- What it does: passes behind the neck of a porcelain insulator and draws a bracket onto the front of it.
- Neck: 72 mm diameter, covered by a 1.5 mm soft sleeve that belongs to the band.
- Ends: each is butt-welded to a stud made from 10 mm steel rod. The studs run forward, parallel, 79 mm apart between centres, and the welds lie 10 mm in front of the neck's axis. The rod's end can be flattened to suit the band.
- Pull: 7.5 kN in each stud.
- Porcelain dislikes line contact, so the load should be spread.
- Outdoors in rain; two per unit, 6,000 a year.

A bent round rod would bear on the porcelain along a line, so this is a flat strap.

Its section is 4 × 19.6 mm, or 78.4 mm². That is the area of the 10 mm rod, so the rod's end can be flattened to match without gaining or losing metal, and the weld joins equal sections.

The pull gives 7,500 / 78.4 = 96 MPa, well under the 235 MPa yield of plain weldable steel. On the neck it gives 7,500 / (37.5 × 19.6) = 10 MPa.

The strap is laser-cut and rolled to a half circle of 39.5 mm mean radius, which leaves room for the sleeve. A straight 10 mm leg at each end brings the weld clear of the curve. It is galvanised after welding.

The part in OpenSCAD (millimetres):

```openscad
// Band.

$fn = 192;

NECK_D = 72;
SLEEVE_T = 1.5;
BAND_T = 4;
BAND_W = 19.6;
BAND_LEG = 10;
BAND_R = NECK_D / 2 + SLEEVE_T + BAND_T / 2;

module band_profile(leg) {
    // half ring around the neck
    difference() {
        circle(r = BAND_R + BAND_T / 2);
        circle(r = BAND_R - BAND_T / 2);
        translate([0, -BAND_R - BAND_T])
            square(2 * (BAND_R + BAND_T));
    }
    // straight legs
    for (y = [-BAND_R, BAND_R])
        translate([0, y - BAND_T / 2])
            square([leg, BAND_T]);
}

linear_extrude(height = BAND_W, center = true)
    band_profile(BAND_LEG);
```
